Children catch this flying toy with the propeller still turning, so a guard spins above the blades. Heights are from its joint with the lower rim.

- Lower rim: 90 mm outside, 88 mm inside at z 0
- Four thread-forming screws, 1.4 x 6 mm, heads 2.7 mm across, at radius 43 mm and 90° spacing, driven from above
- Propeller 77 mm across; blade tops at about z 5.2 at radius 24 mm, z 3 at 34 mm and z 1.9 at the tip; in flight it rides about 0.5 mm higher, 0.8 mm at most
- A still finger pad, centred on the axis and 34.4 mm across, has its edge from z 10 to z 15.5; do not touch it
- Keeps out a 10 mm fingertip, even under a 5 N push
- Obstructs the air as little as possible; light and balanced
- Metallic blue finish to match the rim
- Yearly need: 200,000

Air and fingers pull in opposite directions here. Eight round ribs of 2 mm and two rings keep the inlet open, and the largest gap, between the middle ring and the rim, is 8.4 mm. The middle ring is 1.7 mm thick. The inner ring, 1.9 x 2.8 mm, leaves about 6.7 mm to the finger pad, and its top lies 4 mm below the pad's. The rings clear the blades by about 3.5 mm at rest and 3 mm in flight.

The price is weight and air. Ribs of 1.3 mm, with a middle ring of 1.1 mm and an inner ring of 1.2 x 1.8 mm, all under a rim 1.5 mm lower, would save about 1.6 g and uncover another 7% of the propeller's circle. But such rings would clear the blades by only 2 mm in flight, and I estimate that 1.6 to 2.4 N would press one onto them, where 5 N must not. A round 10 mm fingertip would need even less: in the gap beside the rim it would dip to about 0.3 mm above the blade tips in flight before anything bends.

The thicker sections are about (2 / 1.3)⁴ = 5.6 times as stiff, so 5 N moves a ring 5 x (2 / 1.6) / 5.6 = 1.1 mm at most. Before that push, even with the propeller at its highest, the rings clear the blades by about 2.7 mm and the fingertip by about 1.7 mm. Under it, about 1.6 mm and 0.6 mm are left, so by this estimate the guard holds the push. As the stiffness is an estimate, push a 10 mm probe at 5 N into every gap of the first mouldings.

Injection-moulded ABS takes the metallic finish. Round ribs let the mould part through their middle. Four lugs, 5 mm wide, drop 1.5 mm into the lower rim with 0.15 mm of play and centre the guard, while four bosses between them take the screws. The head seats are open toward the outside, where a closed pocket would leave only a thin sliver of rim. The bosses stay about 2.1 mm clear of the blade tips.

The part in build123d (millimetres):

```python
"""Grille. Here z counts from the toy's floor: the joint with the lower rim is at z = 29.5 (SEAM_Z)."""

from functools import cache
from math import cos, degrees, radians, sin
from build123d import *

LEAD_IN = 0.3
CAGE_R = 45
SEAM_Z = 29.5
RIBS = 8  # grille ribs
RIB_AT = 22.5  # the first rib, in degrees from +x
RIM_INSIDE = [(41.3, 20.9), (42.85, 22.35), (43.8, 25.6), (44, SEAM_Z)]
RIM_LIP_R = 41
WIRE_D = 1.7  # the round section of the middle ring
GRILLE_TOP = 35.3  # keeps a 10 mm fingertip above the blade tips
GRILLE_RIM_R, SEAM_BEVEL = 42.6, 0.4
RIB_LINE = [(24.9, 39.6), (33.7, 37.6), (43.3, 33.6)]  # r, z: inner ring, middle ring, rim
RIB_D = 2  # ribs and rings are sized for a 5 N push
INNER_RING = (1.9, 2.8)
RIM_SCREWS, RIM_SCREW_R, RIM_SCREW_AT, RIM_SEAT_Z = 4, 43, RIB_AT + 45, 31.6
LUG_W, LUG_H = 5, 1.5
CLEAR_D = 1.6
HEAD_ROOM_D = 3
UP = (Align.CENTER, Align.CENTER, Align.MIN)


def polar(r, angle, z=0):
    return Vector(r * cos(radians(angle)), r * sin(radians(angle)), z)


RIM_SCREW_XY = [polar(RIM_SCREW_R, RIM_SCREW_AT + k * 360 / RIM_SCREWS) for k in range(RIM_SCREWS)]


def profile(*points):
    """A closed outline of (r, z) corners, to be revolved about z."""
    return Face(Wire.make_polygon([(r, 0, z) for r, z in points]))


def round_at(at, d0, z0, d1, z1):
    """A drafted round boss or hole at a point in plan."""
    return Pos(at.X, at.Y) * Solid.revolve(profile((0, z0), (d0 / 2, z0), (d1 / 2, z1), (0, z1)), 360, Axis.Z)


@cache
def make_grille():
    (inner_r, inner_z), (middle_r, middle_z), _ = RIB_LINE
    with BuildPart() as rib:
        with BuildLine(Plane.XZ) as path:
            ThreePointArc(*RIB_LINE)
        with BuildSketch(Plane(path.line @ 0, x_dir=(0, 1, 0), z_dir=path.line % 0)):
            Circle(RIB_D / 2)
        sweep(path=path.line)
    with BuildPart() as grille:
        # Rim, inner ring and middle ring
        with BuildSketch(Plane.XZ):
            with BuildLine():
                ThreePointArc((CAGE_R, SEAM_Z + SEAM_BEVEL), (44.55, 32.7), (43.4, GRILLE_TOP))
                Polyline((43.4, GRILLE_TOP), (GRILLE_RIM_R, GRILLE_TOP), (GRILLE_RIM_R, GRILLE_TOP - 0.8))
                ThreePointArc((GRILLE_RIM_R, GRILLE_TOP - 0.8), (43.65, 31.6), RIM_INSIDE[-1])
                Polyline(RIM_INSIDE[-1], (CAGE_R - SEAM_BEVEL, SEAM_Z), (CAGE_R, SEAM_Z + SEAM_BEVEL))
            make_face()
            fillet(vertices().group_by(Axis.Y)[-1], 0.3)
            with Locations((inner_r, inner_z)):
                RectangleRounded(*INNER_RING, 0.5)
            with Locations((middle_r, middle_z)):
                Circle(WIRE_D / 2)
        revolve(axis=Axis.Z)
        with PolarLocations(0, RIBS, RIB_AT):
            add(rib.part)
        # Screw bosses, with seats that are open to the outside
        inside_rim = Solid.revolve(profile((RIM_LIP_R - 2, SEAM_Z), (44.5, SEAM_Z), (44.1, 31.8), (43, GRILLE_TOP - 0.1), (RIM_LIP_R - 2, GRILLE_TOP - 0.1)), 360, Axis.Z)
        add([round_at(at, HEAD_ROOM_D + 1.7, SEAM_Z, HEAD_ROOM_D + 1.8, GRILLE_TOP) & inside_rim for at in RIM_SCREW_XY])
        with BuildSketch(Plane.XY.offset(RIM_SEAT_Z)):
            with PolarLocations(RIM_SCREW_R + 2, RIM_SCREWS, RIM_SCREW_AT):
                SlotCenterToCenter(4, HEAD_ROOM_D)
        extrude(amount=5, taper=-1, mode=Mode.SUBTRACT)
        with Locations((0, 0, SEAM_Z)):
            with PolarLocations(RIM_SCREW_R, RIM_SCREWS, RIM_SCREW_AT):
                Cylinder(CLEAR_D / 2, 3, align=UP, mode=Mode.SUBTRACT)
        # Lugs that centre the grille in the lower rim
        r = RIM_INSIDE[-1][0] - 0.15
        lug = Solid.revolve(profile((r - 0.7, SEAM_Z - LUG_H), (r - LEAD_IN, SEAM_Z - LUG_H), (r, SEAM_Z - LUG_H + 0.6), (r, SEAM_Z), (r + 0.5, SEAM_Z), (r + 0.3, 32), (r - 1.15, GRILLE_TOP - 0.5), (r - 1, SEAM_Z - LUG_H + 0.4)), degrees(LUG_W / r), Axis.Z)
        with PolarLocations(0, RIBS - RIM_SCREWS, RIB_AT - degrees(LUG_W / r) / 2):
            add(lug)
    return grille.part


result = make_grille()
```
